A satellite antenna has to stand clear of a drone's body, and this part holds it up. It stands on a flat plastic leaf 16 mm wide and 3 thick, and is fixed by one M3 screw through the leaf, whose thread starts 7 mm below the leaf's top; take that screw, at the leaf's top, as datum. A second M3 screw, countersunk flush 12 mm outward, keeps the leaf itself from turning. Under the leaf is a metal ridge 20 mm wide, which ends just under 9 mm toward the body; beyond it, the arm's top lies 7 mm below the datum. The leaf ends 8 mm toward the body, and must stay free to bend from 16 mm outward. The antenna is 22 mm across and 41 high, with a spigot of 19.1 mm diameter and 14 length below its shoulder, which has an M3 thread on each side, 7 mm down. The body's crown, 257 mm away, rises 71 mm above the datum, and the antenna's top must see over it. Its 1.5 mm lead goes down to the arm on the side toward the body, and should be hidden from twigs and hands. Loads are wind and vibration; 2,000 a year.

The antenna needs at least 30 mm under it to reach the crown's height. I make the post 45 mm high, so that its top stands 15 mm above the crown.

It is a moulded ABS tube, 25 mm across at its foot, with a bore of 19.5 mm at the mouth for the spigot. The bore runs down to a 4.5 mm floor, where the M3 screw is driven from above. Two cross holes of 3.4 mm, 7 mm below the top, take the antenna's screws.

One screw alone would let the post turn. A skirt therefore reaches down over the leaf's edges with about 0.25 mm to spare. The foot ends 12.5 mm outward of the screw, so the leaf's spring stays free.

Toward the body, the tube carries a hollow web 12 mm wide. The lead passes through it from the bore down to the arm, out of sight. The web also stiffens the foot.

The part in build123d (millimetres):

```python
"""Antenna post. Stands on the leaf, whose thickness is HOLDER_T; the web toward the body (-X) hides the antenna's lead."""

from math import radians, tan
from build123d import *

DRAFT = 1
CLEAR = {3: 3.4, 4: 4.5, 5: 5.5, 6: 6.6}
HOLDER_T = 3
POST_D = 25
POST_H = 45
POST_FLOOR = 4.5
ANTENNA_SCREW = 7


def slope(angle):
    return tan(radians(angle))


def cut(*shapes):
    add(list(shapes), mode=Mode.SUBTRACT)


def inset(points, by):
    """An anticlockwise polygon with each side moved inward."""
    moved = []
    for before, here, after in zip([points[-1], *points], points, [*points[1:], points[0]]):
        a, b = (Vector(here) - Vector(before)).normalized(), (Vector(after) - Vector(here)).normalized()
        shift = Vector(-a.Y - b.Y, a.X + b.X) * (by / (1 + a.dot(b)))
        moved.append((here[0] + shift.X, here[1] + shift.Y))
    return moved


def outline(points, z=0, r=0):
    face = Face(Wire.make_polygon([(x, y, z) for x, y in points]))
    return (face.fillet_2d(r, face.vertices()) if r else face).outer_wire()


def drafted(points, z, *ends, r=0, draft=DRAFT):
    """A polygon at height z, drawn out to one end or to two, and narrowing by the draft."""
    levels = [(end, abs(end - z) * slope(draft)) for end in sorted((z, *ends))]
    return Solid.make_loft([outline(inset(points, by), end, r and max(r - by, 0.5)) for end, by in levels], ruled=True)


def pad(x0, x1, y0, y1, z, *ends, **options):
    (x0, x1), (y0, y1) = sorted((x0, x1)), sorted((y0, y1))
    return drafted([(x0, y0), (x1, y0), (x1, y1), (x0, y1)], z, *ends, **options)


def turned(points, angle=360):
    """A profile of (radius, z), revolved about Z."""
    return Solid.revolve(Face(Wire.make_polygon([(r, 0, z) for r, z in points])), angle, Axis.Z)


def boss(x, y, d, z, *ends, draft=DRAFT):
    side = [(d / 2 - abs(end - z) * slope(draft), end) for end in sorted((z, *ends))]
    return Pos(x, y) * turned([(0, side[0][1]), *side, (0, side[-1][1])])


def rod(a, b, d):
    way = Vector(b) - Vector(a)
    return Solid.make_cylinder(d / 2, way.length, Plane(a, z_dir=way))


def pin(x, y, d, z0, z1):
    return rod((x, y, z0), (x, y, z1), d)


def rib(points, y0, y1, z=0, r=0, draft=DRAFT):
    """A side profile of (x, z) between y0 and y1, whose flanks are drafted both ways from height z. r rounds its lowest corners."""
    face = Face(Wire.make_polygon([(x, -100, h) for x, h in points]))
    if r:
        face = face.fillet_2d(r, face.vertices().group_by(Axis.Z)[0])
    heights = [h for _, h in points]
    return (Solid.extrude(face, (0, 200, 0)) & pad(-200, 200, y0, y1, z, min(*heights, z) - 1, max(*heights, z) + 1, draft=draft)).solid()


def post_bore():
    return boss(0, 0, 19.5, POST_H, POST_FLOOR, draft=0.6)


def post_web_room():
    return rib([(-21, -5), (-7, -5), (-7.6, 20), (-12.5, 25.5), (-20.6, 13)], -3.7, 3.7, -5)


with BuildPart() as post:
    add(boss(0, 0, POST_D, 0, POST_H, 0.1 - HOLDER_T, draft=0.6))
    add(rib([(-23.5, 0), (-23, -4), (-10, -4), (-9, 0), (-9, 32), (-12, 31), (-23, 14)], -6, 6))
    cut(pad(-9.1, 15, -8.3, 8.3, -4.5, 0))
    cut(post_bore(), post_web_room(), pin(0, 0, CLEAR[3], 0, POST_FLOOR))
    cut(rod((0, POST_D, POST_H - ANTENNA_SCREW), (0, -POST_D, POST_H - ANTENNA_SCREW), CLEAR[3]))

result = post.part
```
